Inside the housing of a cutting machine, two stepper drivers and a relay board need a carrier that lifts out for repair. It rests on four M4 threads, all at one height; from a datum between them these lie at x −64 and 45 mm, y −38 and 64 mm. There is room for x ±168 mm and for y from −100 to 86 mm, with 88 mm of height above the supports. Each driver weighs 280 g, has a base of 75.5 × 118 mm with two M4 fixings 112 mm apart, and has plugs that stand 10 mm out at its right. The board is 96 × 140 mm, with six M3 fixings in two rows 86 mm apart at 65 mm spacing, and must stand at least 7 mm clear. A 6 mm cable passes down at the left rear. Yearly need: 300.

The three units side by side take about 312 mm with gaps for their plugs, so the tray is 320 mm wide and 160 mm deep. That leaves 8 mm to the housing at each side.

The supports lie near the middle and the tray overhangs them by up to 115 mm. A flat 2 mm sheet would flex there under the plugs, so both long edges are bent up into 14 mm lips. Laser-cut DC01 with two plain bends needs no tooling of its own.

Everything is fixed from above. The drivers screw into M4 clinch nuts in 5.4 mm holes, and the board stands 8 mm clear of the sheet on six clinched standoffs in 4.2 mm holes. The cable drops through a 12 mm hole, which takes a rubber grommet. The sheet is zinc plated against rust.

The model, in FreeCAD:

```python
"""Tray."""

import math

import FreeCAD as App
import Part
from FreeCAD import Vector

PANEL_T = 2
BEND_R = 2
TRAY_W = 320
TRAY_L = 160
TRAY_Y = 352
TRAY_LIP = 14
TRAY_SCREW_XS = (-64, 45)
POST_Y = 416
DRIVER_XS, DRIVER_Y, DRIVER_SPAN, TRAY_GROMMET = (-120, -20), -11, 112, (-125, 62)
BOARD_X = 106
BOARD_HOLES = (86, 130)
FRAME_Y = 314
DRIVER_POINTS = [(x, DRIVER_Y + j * DRIVER_SPAN / 2) for x in DRIVER_XS for j in (-1, 1)]
BOARD_POINTS = [(BOARD_HOLES[0] * i / 2, BOARD_HOLES[1] * j / 2) for i in (-1, 1) for j in (-1, 0, 1)]
TRAY_POINTS = [(x, y - TRAY_Y) for x in TRAY_SCREW_XS for y in (FRAME_Y, POST_Y)]


def flange_section(side, reach):
    """A flange of panel sheet, bent up at the tray's edge on the given side in y."""
    outer = BEND_R + PANEL_T

    def point(z, inset):
        return Vector(-TRAY_W / 2, side * (TRAY_L / 2 - inset), z)

    def bend(radius):
        middle = outer - radius * math.sqrt(0.5)
        return Part.Arc(point(outer - radius, outer), point(middle, middle), point(outer, outer - radius)).toShape()

    lip = Part.makePolygon([point(outer, 0), point(reach, 0), point(reach, PANEL_T), point(outer, PANEL_T)])
    root = Part.makeLine(point(PANEL_T, outer), point(0, outer))
    return Part.Face(Part.Wire(lip.Edges + [bend(BEND_R), root, bend(outer)]))


panel_l = TRAY_L - 2 * (BEND_R + PANEL_T)
tray = Part.makeBox(TRAY_W, panel_l, PANEL_T, Vector(-TRAY_W / 2, -panel_l / 2, 0))

holes = []
for points, d in ((TRAY_POINTS, 5), (DRIVER_POINTS, 5.4), ([TRAY_GROMMET], 12), ([(BOARD_X + x, y) for x, y in BOARD_POINTS], 4.2)):
    for x, y in points:
        holes.append(Part.makeCylinder(d / 2, PANEL_T + 2, Vector(x, y, -1)))
tray = tray.cut(holes)

flanges = [flange_section(side, TRAY_LIP).extrude(Vector(TRAY_W, 0, 0)) for side in (-1, 1)]
tray = tray.multiFuse(flanges).removeSplitter()

result = tray
Part.show(result)
```
